A clear plastic bowl needs a foot that keeps it from sliding on a wet worktop while someone cranks the salad spinner above it. Measured from the table and the bowl's axis, the bowl's flat underside lies 5 mm up, between radii 78.2 and 85.5 mm. From it hangs a round tongue, 1.8 mm thick and centred on 82 mm radius, which ends 2 mm above the table. A barb stands 0.4 mm out from the tongue's outer face, widest at 3.2 mm high. Small gussets fill the space inside 78.2 mm. The foot carries the spinner and its leaves, about 12 N, or 55 N when full of water, plus up to 100 N leaned on one side. It must stay on when the bowl is lifted and washed at 55 °C. We need 200,000 a year.

Grip on a wet surface calls for a soft material, so I mould the ring in TPE. Its section is a U, 7 mm wide and 5 mm high, with a flat sole whose edges are rounded to 0.8 mm.

The groove's neck is 1.4 mm wide against the tongue's 1.8 mm, so it squeezes by 0.2 mm a side. Below the neck the groove widens by 0.6 mm on the outside only, where the barb sits. The barb and the squeeze hold the ring on, not hoop tension.

The groove's floor lies at 1.8 mm, 0.2 mm below the tongue's end. The bowl therefore stands on the ring's two broad upper faces and doesn't press the tongue through the sole. The widened groove is an undercut, but the soft ring strips off the core that forms it, so the mould needs no slides.

The part in CadQuery (millimetres):

```python
"""Base ring."""

import cadquery as cq

RING_IN, RING_OUT, RING_H = 78.5, 85.5, 5
FOOT_R, FOOT_W, FOOT_H, FOOT_GRIP = 82, 1.8, 3, 0.2  # tongue in the base ring's groove
FOOT_BARB, FOOT_BARB_Z = 0.4, 3.4  # round the tongue's outside


def about_foot(*points):
    """A section given as (outward from the foot's radius, height)."""
    return cq.Workplane("XZ").polyline([(FOOT_R + x, z) for x, z in points]).close()


neck, room, half, floor = FOOT_W / 2 - FOOT_GRIP, FOOT_W / 2 + FOOT_BARB, (RING_OUT - RING_IN) / 2, RING_H - FOOT_H - 0.2
ring = (
    about_foot((-half, RING_H), (half, RING_H), (half - 0.2, 0), (0.2 - half, 0))
    .revolve(360, (0, 0, 0), (0, 1, 0))
    .faces("<Z")
    .edges()
    .fillet(0.8)
)
groove = about_foot(
    (-neck, RING_H), (neck, RING_H), (neck, FOOT_BARB_Z + 0.4), (room, FOOT_BARB_Z), (room, floor), (0.1 - neck, floor)
).revolve(360, (0, 0, 0), (0, 1, 0))

result = ring.cut(groove)
```
